Design the gear that moves a sliding sash from a stepper motor's shaft. The shaft is 8 mm in diameter and ends 21 mm beyond the motor's flange face; a flat on its last 15 mm leaves 7.5 mm. A pilot on the motor stands 1.6 mm ahead of the same face. The rack is module 1, 20 degrees and 8 mm wide, with its pitch line 12 mm from the shaft's axis and its outer edge level with the shaft's end. At a stall the motor gives 1.7 N m, in either direction. The gear must come off with hand tools. Ten a year, dry indoor air.

A 12 mm pitch radius at module 1 means 24 teeth. They are 8 mm wide like the rack, flush with the shaft's end. The stall load is 1.7 / 0.012 = 142 N, which bends a tooth to 142 / (8 x 1 x 0.34) = 52 MPa, easy for C45.

I turn hub, tip circle and bore in one chucking so that they run true, then hob the teeth on that bore. The hub is 20 mm in diameter, below the 21.5 mm root circle, so the hob runs out over it. The tooth gaps are 0.1 mm wide of nominal for backlash.

Overall length is 16 mm, which leaves 3.4 mm to the motor's pilot. One M4 set screw sits mid-hub, 12 mm from the outer face and so still on the 15 mm flat. The hub gives it 6 mm of thread. Blackening keeps rust off.

CAD program (build123d, mm):

```python
"""Pinion. The teeth stand on z = 0, the hub points at the motor, and the set screw comes from -y."""

import math
from build123d import *

UP = (Align.CENTER, Align.CENTER, Align.MIN)
LEAD_IN = 0.5  # chamfer on both ends of the bore and on the hub's rim
GEAR_MODULE, PINION_TEETH, PRESSURE_ANGLE, BACKLASH = 1, 24, 20, 0.1
PITCH_R = GEAR_MODULE * PINION_TEETH / 2
TOOTH_W, PINION_L, HUB_D, PINION_BORE = 8, 16, 20, 8  # the bore is reamed H7
SET_SCREW_D = 4
SET_SCREW_Z = (TOOTH_W + PINION_L) / 2


def round_edges(part, diameter, z):
    return [e for e in part.edges().filter_by(GeomType.CIRCLE) if abs(2 * e.radius - diameter) < 0.001 and (e.arc_center - Vector(0, 0, z)).length < 0.001]


def tooth_gap():
    """The involute gap between two teeth, about +x."""
    base_r, root_r, past_r = PITCH_R * math.cos(math.radians(PRESSURE_ANGLE)), PITCH_R - 1.25 * GEAR_MODULE, PITCH_R + 1.2 * GEAR_MODULE
    involute = lambda r: math.sqrt(max((r / base_r) ** 2 - 1, 0)) - math.acos(min(base_r / r, 1))
    half_gap = lambda r: (math.pi * GEAR_MODULE / 2 + BACKLASH) / 2 / PITCH_R + involute(r) - involute(PITCH_R)
    point = lambda r, side: (r * math.cos(half_gap(r)), side * r * math.sin(half_gap(r)))
    with BuildSketch() as gap:
        with BuildLine():
            for side in (-1, 1):
                Spline(*[point(base_r + (past_r - base_r) * k / 5, side) for k in range(6)])
            Polyline(point(base_r, -1), point(root_r, -1), point(root_r, 1), point(base_r, 1))
            Line(point(past_r, -1), point(past_r, 1))
        make_face()
    return gap.sketch


gap = tooth_gap()
with BuildPart() as pinion:
    Cylinder(PITCH_R + GEAR_MODULE, TOOTH_W, align=UP)
    Cylinder(HUB_D / 2, PINION_L, align=UP)
    Hole(PINION_BORE / 2)
    chamfer(round_edges(pinion, PINION_BORE, 0) + pinion.edges().group_by(Axis.Z)[-1], LEAD_IN)
    with BuildSketch():
        with PolarLocations(0, PINION_TEETH, start_angle=180 / PINION_TEETH):
            add(gap)
    extrude(amount=TOOTH_W, mode=Mode.SUBTRACT)
    with Locations(Location((0, 0, SET_SCREW_Z), (90, 0, 0))):
        Cylinder(SET_SCREW_D / 2, HUB_D, align=UP, mode=Mode.SUBTRACT)

result = pinion.part
```
